- What it does: turns a screw's rotation into the pull that closes a robotic finger or thumb.
- Screw: hardened M4 × 0.7, up to 1,090 rpm, greased. Datum is its axis.
- Guide: a channel 6.3 mm wide, from 3.25 mm behind the axis to 6.95 mm in front, with R1.6 corners at its ends. It leaves room for a nut 10 mm long.
- Link: 2.5 mm thick, foot radius 2 mm, on a Ø2.02 pin that crosses 4.5 mm in front of the axis. It tilts by up to 20°.
- Pull: 117 N while moving, 1,360 N at rest.
- Five per hand make 1,500 a year.

The link pulls 4.5 mm beside the screw, so the full load also tries to tip the nut with 1,360 × 4.5 = 6.1 N m. The thread must not take that. I make the body the full 10 mm long, 6.2 mm wide and 10.1 mm deep, a close fit in the guide, but thread only the middle 5 mm. Both ends are bored to 4.2 mm, and the guide takes the tilt.

Seven turns of thread still give about 30 mm² of flank, or 45 MPa. Phosphor bronze runs well on a hardened screw and bears that pressure.

The body is rectangular with a slot, so it is milled. The slot is 2.7 mm wide and stops 0.4 mm short of the thread. Outside the threaded part it goes deeper, down to the screw's axis. The link's pin is pressed into a reamed Ø2.0 hole through both walls, which are 1.75 mm thick: 1,360 / (2 × 1.75 × 2) = 194 MPa.

CAD program (FreeCAD, mm):

```python
"""Drive nut."""

import FreeCAD as App
import Part
from FreeCAD import Vector

KNUCKLE_Y = -8
DOWEL = 2
LEAD_IN = 0.3
PLAY = 0.1
LINK_T = 2.5
LINK_FOOT_R = 2
SCREW_D = 4
SCREW_Y = 1.05
LINK_Y = 5.55
NUT_W, NUT_L, NUT_BACK, NUT_R = 6.2, 10, 3.2, 1.6
NUT_THREAD, NUT_BORE = 5, 4.2  # the thread is short, so that the guide takes the link's tilt
BRACKET_FRONT = -KNUCKLE_Y
X = Vector(1, 0, 0)
Z = Vector(0, 0, 1)
FAR = 120


def brick(xs, ys, zs):
    """A box between two values on each axis; one number is a centred width."""
    spans = [(-s / 2, s / 2) if isinstance(s, (int, float)) else sorted(s) for s in (xs, ys, zs)]
    return Part.makeBox(*(b - a for a, b in spans), Vector(*(a for a, _ in spans)))


def boss(at, way, d, length=FAR):
    return Part.makeCylinder(d / 2, length, at, way)


def lead_in(at, way, d, size=LEAD_IN):
    return Part.makeCone(d / 2 + size, d / 2 - size, 2 * size, at, way)


NUT_FRONT, NUT_PIN = BRACKET_FRONT - SCREW_Y - PLAY / 2, LINK_Y - SCREW_Y
NUT_SLOT_FLOOR = NUT_PIN - LINK_FOOT_R - PLAY

nut = brick(NUT_W, (-NUT_BACK, NUT_FRONT), NUT_L)
nut = nut.makeFillet(NUT_R, [e for e in nut.Edges if e.BoundBox.YLength > 1])
nut = nut.cut(brick(LINK_T + 2 * PLAY, (NUT_SLOT_FLOOR, 20), FAR))
nut = nut.cut(boss(Vector(0, 0, -NUT_L), Z, SCREW_D))
for side in (1, -1):
    nut = nut.cut(boss(Vector(0, 0, side * NUT_THREAD / 2), Z * side, NUT_BORE))
    nut = nut.cut(brick(LINK_T + 2 * PLAY, (0, 20), (side * NUT_THREAD / 2, side * NUT_L)))
nut = nut.cut(boss(Vector(-FAR / 2, NUT_PIN, 0), X, DOWEL))
nut = nut.cut(lead_in(Vector(NUT_W / 2, NUT_PIN, 0), X * -1, DOWEL, LEAD_IN / 2))

result = nut.removeSplitter()
Part.show(result)
```
